Please close the gear room of our strapping tool's feed unit. The room is a 38 mm bore in an aluminium housing, ending in a flat machined face that reaches at least 22 mm each way from the centre, with four M4 threads at ±17.5 both ways from the centre.

Measured inward from that face, the worm wheel's hub, 26 mm across, ends at 9.7 mm. The shaft's shoulder stands at 9.5 mm, and its 12 mm journal runs on outward to 3 mm beyond the face. The journal turns in a drawn-cup needle bearing, 12 × 18 × 12, which this piece must hold in line with the room's bore. The bearing carries about 2 kN when the tool stalls, and the worm wheel may lean on this piece with up to 0.8 kN. Grease has to stay in and scale out. Quantity: 1,200 a year.

A spigot does the lining up: 37.96 mm across in the 38 mm bore, so the screws only clamp. It reaches in 9.4 mm, which leaves 0.3 mm to the worm wheel's hub and so limits the wheel's end play. No thrust washer is fitted; 0.8 kN spread over the hub's ring is only about 3 MPa.

The bearing's bore is blind and 13 mm deep. It leaves 0.6 mm beyond the journal's end and a closed floor of 2.9 mm, which keeps grease in without a seal. It is 0.03 mm under size to hold the cup.

The flange is 44 mm square and 6.5 mm thick, with four 4.5 mm holes. The shape is simple, so it is milled from 6061-T6 and tumbled; a casting tool would save little.

CAD program (FreeCAD, mm):

```python
"""Gear lid."""

import FreeCAD as App
import Part
from FreeCAD import Vector

SOFT_GRIP = 0.03
LID_Y = 45
GEAR_ROOM = 38
GEAR_HUB = (17.3, 35.3)
LID_SCREW = 17.5
LID_T = 6.5

LID_SPIGOT, LID_BORE_DEPTH = LID_Y - GEAR_HUB[1] - 0.3, 13

plate = Part.makeBox(44, 44, LID_T, Vector(-22, -22, -LID_T))
upright = [e for e in plate.Edges if e.BoundBox.ZLength > LID_T / 2]
plate = plate.makeFillet(4.5, upright)
lid = plate.fuse(Part.makeCylinder(GEAR_ROOM / 2 - 0.02, LID_SPIGOT))

# for HN1212
top = Vector(0, 0, LID_SPIGOT)
down = Vector(0, 0, -1)
lid = lid.cut(Part.makeCylinder(17.8 / 2, LID_BORE_DEPTH, top, down))
lid = lid.cut(Part.makeCylinder((18 - SOFT_GRIP) / 2, LID_BORE_DEPTH - 0.5, top, down))

screw_holes = [
    Part.makeCylinder(4.5 / 2, LID_T + 2, Vector(x, y, -LID_T - 1))
    for x in (-LID_SCREW, LID_SCREW)
    for y in (-LID_SCREW, LID_SCREW)
]
lid = lid.cut(screw_holes)

result = lid.removeSplitter()
Part.show(result)
```
